A flat steel link, 2.5 mm thick with a Ø6 hole, drives the thumb of a prosthetic hand and needs a journal to turn on. The link pin is a screw with a Ø3.97 shank that stands out of a Ø7 boss on the thumb. From the boss's end face, the underside of the screw's Ø6 head is at 4 mm. Whatever sits between them is clamped, and the link must stay free on it, with 0.2 to 0.4 mm of side play. The link swings about 40° at each grip, under about 270 N in a full pinch and up to 1.2 kN when the overload clutch slips. A wearer makes a million grips, and the shop needs 600 pieces a year.

A flanged bronze sleeve does both jobs, journal and keeper. The journal is Ø5.95, with 0.05 mm of play in the link's hole, and 2.8 mm long, so the clamped sleeve leaves the 2.5 mm link 0.3 mm of side play.

The flange is Ø7.2 and 1.2 mm thick. It brings the length to the full 4 mm and holds the link by 0.6 mm all round; the screw's Ø6 head could not, as it is no wider than the link's hole.

On 5.95 × 2.5 mm the link presses with 18 MPa in use and about 80 MPa in an overload, which phosphor bronze takes against steel. It is turned from bar with the bore, Ø4, in the same chucking. Chamfers are only 0.1 mm, to keep the short journal's full width.

CAD program (build123d, mm):

```python
"""Lower sleeve."""

from build123d import *

LEAD_IN = 0.2  # chamfer on small turned edges
PLAY = 0.05  # running fits, off the shaft
FLOAT = 0.1
INDEX_Y = -15
CORE_T = 3
CARRIER_PLATE_T = 3
LINK_GAP = 2.8
SLEEVE_D = 6
INDEX_FACE_Y = INDEX_Y - CORE_T / 2
CARRIER_PLATE_Y = INDEX_Y + CORE_T / 2
GAP_Y = CARRIER_PLATE_Y + CARRIER_PLATE_T
SECTOR_Y = GAP_Y + LINK_GAP
LINK_SLEEVE_FLANGE_D = 7.2
LINK_SCREW_L = 10
LINK_PIN_D = 4
LINK_SCREW_Y = INDEX_FACE_Y + LINK_SCREW_L


def half_section(outside, inside=(), start=0, edge=LEAD_IN, sharp=()):
    """Half of a turned piece about Z, from steps (diameter, length); its outer corners are chamfered, except those on the diameters in sharp."""

    def stairs(steps):
        z, points = start, []
        for d, length in steps:
            points += [(d / 2, z), (d / 2, z + length)]
            z += length
        return points

    corners = stairs(outside) + stairs(inside or [(0, sum(length for d, length in outside))])[::-1]
    points = []
    for before, here, after in zip(corners[-1:] + corners[:-1], corners, corners[1:] + corners[:1]):
        a, b = Vector(before) - Vector(here), Vector(after) - Vector(here)
        size = min(edge, 0.4 * a.length, 0.4 * b.length)
        if here[0] and b.cross(a).Z > 0 and size > 0.07 and 2 * here[0] not in sharp:
            points += [Vector(here) + a.normalized() * size, Vector(here) + b.normalized() * size]
        else:
            points.append(Vector(here))
    return Plane.XZ * Face(Wire.make_polygon(points))


def make_turned(outside, inside=(), **options):
    with BuildPart() as piece:
        revolve(half_section(outside, inside, **options), Axis.Z)
    return piece.part


result = make_turned([(SLEEVE_D - PLAY, LINK_GAP), (LINK_SLEEVE_FLANGE_D, LINK_SCREW_Y - SECTOR_Y)], [(LINK_PIN_D, LINK_SCREW_Y - GAP_Y)], edge=FLOAT)
```
